- Purpose: to stop the outer skin of an air shower cabinet from bulging when the fan blows. The skin is 1.2 mm sheet with a visible brushed face, which must stay unmarked. Aim for a bulge under 1 mm.
- Datum: the skin's inside face, the vertical seam at its middle, and the chamber's floor (mm).
- The chamber is 940 high and 847.6 long, with the seam halfway. The seam stands 9.8 in from the skin and is 2.4 thick, widening to about 7 at its root.
- A vertical conduit, 380 along from the seam, leaves 31.3 free in front of the skin.
- Pressure: 750 Pa, on and off with every shower. On the whole skin that is 750 x 0.94 x 0.848 = 598 N outward.
- Air at 10 to 35 °C, on its way to a fine filter.
- Eight per tunnel, 800 a year.

Air pushes the skin away from whatever stands behind it, so the brace must hold the skin back as well as be stiff. Two ribs run along the chamber, 300 mm apart, and divide its height into nearly equal fields of 320, 300 and 320 mm. Each rib carries about 750 x 0.31 x 0.848 = 197 N. I estimate a bulge of 0.7 mm, still to be tested.

Both ribs come from one 1.2 mm sheet of stainless 304, laser cut and bent. They are 28 mm high, which leaves 3.3 mm to the conduit. Lips 18 mm wide lie on the skin and take bonding tape, since welds would mark the visible face.

Between the ribs the sheet is cut away to an 18 mm border, which ties their ends and saves about 2 kg. At the middle each rib has a notch 7 mm wide and 10.8 mm deep for the seam, to which it is welded there. The weld shuts the notch, which is drawn open, and the tape ends 30 mm short of the seam, clear of the heat.

CAD program (build123d, mm):

```python
"""Skin brace. Two channel ribs, tied at their ends, whose lips lie on the pressure chamber's skin.

By estimate, at 750 Pa the skin bulges 0.7, and the seam's edge bears 18 MPa, under the fatigue limit of its welds.

z = 0 is the web's face, 28 in from the skin's inside face, and z points to the skin. x points up, from 470 above the chamber's floor; y = 0 is the seam."""

import math
from build123d import *

SHEET = 1.2
SEAM = 11
SEAM_SLOT = (SEAM + 1, 7)  # the notch where a rib passes the seam: its depth from the skin's outer face, and its width
BRACE, BRACE_FLANGE = (300, 28, 840), 18  # behind the pressure chamber's skin: its ribs' pitch, height and length
Z = Vector(0, 0, 1)


def block(xs, ys, zs, mode=Mode.ADD):
    """A box from three ranges; a single number is a width about the middle."""
    ranges = [sorted(r) if isinstance(r, tuple) else (-r / 2, r / 2) for r in (xs, ys, zs)]
    with Locations(tuple(low for low, high in ranges)):
        Box(*(high - low for low, high in ranges), align=Align.MIN, mode=mode)


def strip(points, t=SHEET):
    """The section of formed sheet. One face runs through the points, with the metal on its left; a corner (u, v) has an inside radius of t, and (u, v, r) of r."""
    spots = [Vector(p[:2]) for p in points]
    ways = [(b - a).normalized() for a, b in zip(spots, spots[1:])]
    with BuildSketch() as section:
        with BuildLine():
            for side in (0, t):
                at = spots[0] + Z.cross(ways[0]) * side
                for point, spot, before, after in zip(points[1:], spots[1:], ways, ways[1:]):
                    turn = math.atan2(before.cross(after).Z, before.dot(after))
                    inside = point[2] if len(point) > 2 else t
                    radius = inside + t if turn > 0 else -inside
                    centre = spot - before * (radius * math.tan(turn / 2)) + Z.cross(before) * radius
                    arc = [centre - Z.cross(way.normalized()) * (radius - side) for way in (before, before + after, after)]
                    if (arc[0] - at).length > 1e-6:
                        Line(at, arc[0])
                    ThreePointArc(*arc)
                    at = arc[2]
                Line(at, spots[-1] + Z.cross(ways[-1]) * side)
            for end in (0, -1):
                Line(spots[end], spots[end] + Z.cross(ways[end]) * t)
        make_face()
    return section.sketch


def channel(width, depth, length, t=SHEET, lip=0, radius=None):
    """A folded channel along y: its web lies on z = 0 and its legs point up."""
    edge = [(width / 2, 0), (width / 2, depth)] + ([(width / 2 - lip, depth)] if lip else [])
    path = [(side * u, v, radius or t) for side in (-1, 1) for u, v in edge[::side]]
    with BuildPart() as part:
        extrude(Plane.XZ * strip(path, t), length / 2, both=True)
    return part.part


pitch, height, length = BRACE
with BuildPart() as part:
    add(channel(*BRACE, lip=BRACE_FLANGE))
    block(pitch - 2 * BRACE_FLANGE, length - 2 * BRACE_FLANGE, (0, SHEET), Mode.SUBTRACT)
    block(pitch, SEAM_SLOT[1], (height + SHEET - SEAM_SLOT[0], height), Mode.SUBTRACT)

result = part.part
```
